A focusing screen of ground glass, 2 mm thick and 63 g, lies in a recess of a plywood frame, and two of these keep it there. The datum is the glass's long edge. Outside it, a ledge runs from 0.5 mm to the frame's outer edge at 9.4 mm; it lies 1.6 mm above the glass and is 24.6 mm wide between two low walls. A soft pad will fill the height over the glass. The viewing window starts 3.5 mm inside the edge and must stay clear. A knock can throw the glass against each clip with about 3 N. Broken glass must be replaceable in the field. 400 are needed a year.

A flat plate is enough, because the pad makes up the height. I cut it from 1 mm brass, 24 x 11 mm with 2 mm corners. It reaches 2.5 mm over the glass and stops 1 mm short of the window.

For a quick change of glass I use one screw, 5 mm outside the glass's edge, through a 2.4 mm hole. One screw alone would let the clip turn, but the walls of the ledge hold it, with 0.3 mm on each side.

A knock of 3 N, acting 6.25 mm from the screw, gives at most 19 N mm on a section 21.6 mm wide, or 5 MPa, so 1 mm is ample. The laser cuts outline and hole in one pass, and chrome protects it.

The part in CadQuery (millimetres):

```python
"""Glass clip.

The origin is the screw's centre, on the face that lies on the ledge.
The glass's long edge is at y = -5, and the glass lies beyond it, towards -y.
"""

import cadquery as cq

LEAF_T = 1.0
PAN = (2.2, 6.5)
CLIP_L = 24
CLIP_W = 11

result = (
    cq.Workplane("XY")
    .center(0, 3.5 - CLIP_W / 2)
    .rect(CLIP_L, CLIP_W)
    .extrude(LEAF_T)
    .edges("|Z")
    .fillet(2)
    .faces(">Z")
    .workplane(origin=(0, 0, 0))
    .hole(PAN[0] + 0.2)
)
```
